After each print a time recorder moves its ribbon on a little. The ribbon spool's spindle rides on the printing head; a fixed sprung pawl turns it as the head rises. Design the ratchet wheel on that spindle.

- Spindle: 6 mm. The wheel is fixed on it.
- Each stroke of the head carries the wheel 4.5 mm past the pawl. It must move one tooth, never two.
- Pawl: a spring-steel leg 0.8 thick, lying from 2.7 to 3.5 mm behind the head's plate. The wheel may start 0.7 behind the plate.
- Unsprung, the leg's tip stands 14.4 mm from the spindle's axis. Slid out of work, it stands at 18.4 and must clear the wheel.
- Two spools a machine turn opposite ways: 600 wheels a year.

One tooth a stroke means a pitch below 4.5 mm but above half of it. Thirty-six teeth on a 16 mm radius give 2π × 16 / 36 = 2.8 mm, which leaves 1.7 of the stroke to make sure of the catch.

The radius also suits the pawl. The teeth are 1.2 deep, so their roots lie at 14.8 and the leg presses in with 0.4 mm of spring. Slid out, it clears the tips by 2.4. Saw teeth with one steep face drive one way and let the leg ride over the other. The wheel is flat and alike on both faces, so turning it over serves the other spool.

At 3 mm thick it spans 0.7 to 3.7 behind the plate and covers the leg's whole width. It is laser-cut from mild steel, which is enough for a light ribbon, reamed to 5.97 for a press fit, and blackened.

The part in FreeCAD (millimetres):

```python
"""Feed ratchet."""

from math import cos, radians, sin

import FreeCAD as App
import Part
from FreeCAD import Vector

TIGHT = 0.03


def polar(r, angle):
    return Vector(r * cos(radians(angle)), r * sin(radians(angle)), 0)


FEED_R = 16
FEED_TOOTH = 1.2


def saw_teeth(count, r, depth, hand=1, land=0.1):
    """Ratchet teeth with a steep face on +X; it looks clockwise for hand = 1."""
    step = 360 / count
    return [polar(radius, hand * (k + a) * step) for k in range(count) for radius, a in ((r - depth, 0), (r, 0), (r, land))]


teeth = saw_teeth(36, FEED_R, FEED_TOOTH)
outline = Part.makePolygon(teeth + [teeth[0]])
wheel = Part.Face(outline).extrude(Vector(0, 0, 3))
bore = Part.makeCylinder((6 - TIGHT) / 2, 5, Vector(0, 0, -1))

result = wheel.cut(bore)
Part.show(result)
```
